Inside a toy's drive unit, an upright pinion must turn a level axle that carries two driven wheels. This part makes the right-angle turn, on the axle.

- Pinion: 9 teeth, module 0.5, shifted out by 0.4 of the module (5.9 mm over the tips). Its axis crosses the axle's at a right angle, and its teeth stand from 4 to 6.5 mm above the axle's centre.
- The axle turns at 9/20 of the pinion's speed, with up to 20 mN m.
- Axle: steel, with a 2.5 mm shoulder 3.1 mm to one side of the pinion's axis and a knurled 2 mm seat beyond it.
- A bearing rib stands 3.3 mm beyond the shoulder; the part should also limit the axle's end play there.
- The housing leaves a radius of 6.2 mm below the axle.
- Needed: 200,000 a year, greased, for indoor use.

A bevel pair would need a matching bevel pinion, and the pinion here is a plain spur. So I use a crown: 20 teeth that stand on the face of a disc. It also lets the pinion shift a little along its axis without harm.

The disc's face lies 3.1 mm from the pinion's axis, 0.15 mm clear of its tips. The teeth are 1.05 mm high and run from 4.85 to 5.8 mm radius, well inside the pinion's length. They widen outward at the root and narrow at the tip, to suit the pinion's straight teeth. The disc is 11.8 mm across, which leaves 0.3 mm to the housing.

Tooth force is about 20 N mm / 5.3 mm = 3.8 N, easy for injection-moulded acetal. A hub brings the 1.96 mm press bore to a length of 3.2 mm and ends 0.1 mm from the rib, so it also stops the axle toward that side.

The part in CadQuery (millimetres):

```python
"""Crown wheel."""

import cadquery as cq

SHAFT_TIGHT = 1.96
LEAD_IN, LEAD_IN_DEEP = 0.2, 0.5  # at the mouth of a bore

CROWN_TEETH, CROWN_MODULE = 20, 0.5
CROWN_RADIUS = CROWN_TEETH * CROWN_MODULE / 2
CROWN_TOOTH, CROWN_DISC, CROWN_HUB = 1.05, 1.2, 3.2


def crown():
    """Its teeth stand on z = 0 and point up."""
    sections = [(CROWN_RADIUS - 0.15, 0.86, 0.36), (CROWN_RADIUS + 0.8, 1.16, 0.16)]  # radius, width at root and tip
    (inner, *_), (outer, *_) = sections
    profiles = [
        [(-root / 2, 0), (root / 2, 0), (tip / 2, CROWN_TOOTH), (-tip / 2, CROWN_TOOTH)]
        for _, root, tip in sections
    ]
    tooth = (
        cq.Workplane("YZ", origin=(inner, 0, 0))
        .polyline(profiles[0])
        .close()
        .workplane(offset=outer - inner)
        .polyline(profiles[1])
        .close()
        .loft(ruled=True)
    )
    teeth = cq.Workplane("XY").polarArray(0, 0, 360, CROWN_TEETH).eachpoint(tooth.val())
    return cq.Workplane("XY").circle(CROWN_RADIUS + 0.9).extrude(-CROWN_DISC).union(teeth)


def make_crown_wheel():
    """Pressed on up to the axle's shoulder, which lies at z = 0. Z runs along the axle, toward the pinion's axis at z = 3.1."""
    hub = cq.Workplane("XY", origin=(0, 0, -CROWN_DISC)).circle(4.8 / 2).extrude(CROWN_DISC - CROWN_HUB)
    bore = (
        cq.Workplane("XZ")
        .polyline([
            (0, 0),
            (SHAFT_TIGHT / 2 + LEAD_IN, 0),
            (SHAFT_TIGHT / 2, -LEAD_IN_DEEP),
            (SHAFT_TIGHT / 2, -CROWN_HUB),
            (0, -CROWN_HUB),
        ])
        .close()
        .revolve(360, (0, 0, 0), (0, 1, 0))
    )
    return crown().union(hub).cut(bore)


result = make_crown_wheel()
```
